This sliding housing carries a drilling spindle and feeds it down by 200 mm with up to 11 kN, in an 80 mm greased bore; 40 a year are needed. With the quill up, and heights counted from the underside of the lower bearings, it holds three bearings of 68 mm outside diameter at 0 to 45 mm, clamped by a nose cap M78 x 1.5, a 52 x 7 mm seal at 49 mm, and a 55 mm taper roller bearing at 300 to 314 mm, under a 52 mm lock nut that is set from above. A 20-tooth pinion of module 2.5 drives it from the front at 150 mm, its axis 60 mm from the quill's, a fixed 12 mm key points in from the right at 110 mm to within 36 mm of the axis, the spindle's 12.2 mm drift slot lies at 58 to 98 mm, front to back, and a shaft seal bars the way at 459 mm.

The quill must guide, feed and house the spindle in one piece. I turn it from C45 tube, cut the rack into it, induction harden it and grind it inside and out. At 79.97 mm it has 0.03 mm of play in its bore.

The rack lies in a flat 37.5 mm from the axis, which makes its teeth 39 mm wide on the pitch line. Their root stress is about 11,000 / (39 x 2.5 x 0.48) = 235 MPa. It is 251 mm long, so the pinion stays in full mesh over the 200 mm stroke.

A 12 mm keyway, 5 mm deep, keeps the quill from turning, and its upper end stops the quill at the bottom.

The lower end stops 0.5 mm short of the bearings, so that the nose cap clamps them and not the quill. Above the upper bearing the bore opens to 55.4 mm, through which bearing, lock nut and spanner pass. Drift slots 14 mm wide clear the spindle's 12.2 mm.

CAD program (CadQuery, mm):

```python
"""Quill. z counts from the machine's floor, with the quill up: the underside of the lower bearings lies at z = 1480. The front is -y, the right +x."""

import math
import cadquery as cq

BEARING = {"6005": (25, 47, 12), "6009": (45, 75, 16), "7202": (15, 35, 11), "6204": (20, 47, 14), "6205": (25, 52, 15),
           "7008": (40, 68, 15), "32006": (30, 55, 17), "32009": (45, 75, 20), "32907": (35, 55, 14)}
K5 = 0.01
FINE = 1.5  # pitch of the lock nuts and the nose cap
STROKE = 200
DRIFT_W = 12.2
DRIFT_Z = (1538, 1578)
QUILL_D = 80
QUILL_Z = (1480, 1935)
TOP_BEARING_Z = 1780
CUP_FIT = 0.035
QUILL_KEY_Z = 1590
QUILL_KEY_D = 12
QUILL_BORE, QUILL_PLAY, QUILL_KEYWAY, QUILL_DRIFT_W, CAP_THREAD, CAP_THREAD_L = 48.9, 0.03, 5, 14, 78, 17
DRIFT_SEAL = (40, 52, 7)
DRIFT_SEAL_Z = 1529
MODULE = 2.5
FEED_Z = 1630
RACK_LINE = QUILL_D / 2 - 2 * MODULE  # cut into a flat, so that the teeth are 39 wide on their pitch line
RACK_GAPS = range(-3, 29)
RACK_BACKLASH = 0.1


def inset(span, by):
    return span[0] + by, span[1] - by


def extent(span):
    return span[1] - span[0]


def mid(span):
    return sum(span) / 2


def turned(*profile):
    """A closed profile of (diameter, z), revolved about z."""
    return cq.Workplane("XZ").polyline([(d / 2, z) for d, z in profile]).close().revolve(360, (0, 0, 0), (0, 1, 0))


NOSE_SEAT_Z, TOP_SEAT_Z = (QUILL_Z[0], QUILL_Z[0] + 3 * BEARING["7008"][2]), (TOP_BEARING_Z, TOP_BEARING_Z + BEARING["32907"][2])
DRIFT_ENDS, QUILL_KEYWAY_ENDS = inset(DRIFT_Z, DRIFT_W / 2), (QUILL_KEY_Z, QUILL_KEY_Z + STROKE)
RACK_Z = [FEED_Z + k * math.pi * MODULE for k in (RACK_GAPS.start, RACK_GAPS.stop)]

nose_d, top_d, shoulder = BEARING["7008"][1], BEARING["32907"][1], QUILL_Z[0] + CAP_THREAD_L + 3
pitch, slope = math.pi * MODULE, math.tan(math.radians(20))
root, tip = ((pitch / 2 + RACK_BACKLASH) / 2 + rise * slope for rise in (-1.25 * MODULE, 1.25 * MODULE))

start, end, lead = QUILL_Z[0] + 0.5, QUILL_Z[1], 1  # it ends short of the bearings, so that the nose cap clamps them
body_d = QUILL_D - QUILL_PLAY
relief_d, relief_z = math.floor(2 * CAP_THREAD - 3 * FINE) / 2, shoulder - math.ceil(2 * FINE)
seal_top = DRIFT_SEAL_Z + DRIFT_SEAL[2]

quill = turned(
    (CAP_THREAD - 2 * lead, start), (CAP_THREAD, start + lead),
    (CAP_THREAD, relief_z), (relief_d, relief_z), (relief_d, shoulder),  # the groove in which the thread ends
    (body_d, shoulder), (body_d, end - lead), (body_d - 2 * lead, end),
    (top_d + 0.4, end), (top_d + 0.4, TOP_SEAT_Z[1]),
    (top_d - CUP_FIT, TOP_SEAT_Z[1]), (top_d - CUP_FIT, TOP_SEAT_Z[0]),  # housing seat 32907, P7
    (QUILL_BORE, TOP_SEAT_Z[0]), (QUILL_BORE, seal_top),
    # the seal that keeps what enters by the drift slots off the bearings
    (DRIFT_SEAL[1], seal_top), (DRIFT_SEAL[1], NOSE_SEAT_Z[1] + 3),
    (nose_d - 8, NOSE_SEAT_Z[1] + 3), (nose_d - 8, NOSE_SEAT_Z[1]),
    (nose_d - K5, NOSE_SEAT_Z[1]), (nose_d - K5, start),  # housing seat 7008
)

# the flat of the rack
flat = (
    cq.Workplane("XY")
    .box(QUILL_D, QUILL_D - RACK_LINE - MODULE, extent(RACK_Z), centered=(True, False, False))
    .translate((0, -QUILL_D, RACK_Z[0]))
)
quill = quill.cut(flat)

# rack, module 2.5
gaps = (
    cq.Sketch()
    .push([(-RACK_LINE, FEED_Z + (k + 0.5) * pitch) for k in RACK_GAPS])
    .polygon([(-1.25 * MODULE, -tip), (1.25 * MODULE, -root), (1.25 * MODULE, root), (-1.25 * MODULE, tip), (-1.25 * MODULE, -tip)])
)
quill = quill.cut(cq.Workplane("YZ").placeSketch(gaps).extrude(QUILL_D / 2, both=True))

keyway = (
    cq.Workplane("YZ", origin=(QUILL_D / 2 - QUILL_KEYWAY, 0, mid(QUILL_KEYWAY_ENDS)))
    .slot2D(extent(QUILL_KEYWAY_ENDS) + QUILL_KEY_D, QUILL_KEY_D, 90)
    .extrude(QUILL_D / 2 + QUILL_KEYWAY)
)
quill = quill.cut(keyway)

# for the drift
drift_slot = (
    cq.Workplane("XZ", origin=(0, 0, mid(DRIFT_ENDS)))
    .slot2D(extent(DRIFT_ENDS) + QUILL_DRIFT_W, QUILL_DRIFT_W, 90)
    .extrude(QUILL_D / 2, both=True)
)
quill = quill.cut(drift_slot)

result = quill
```
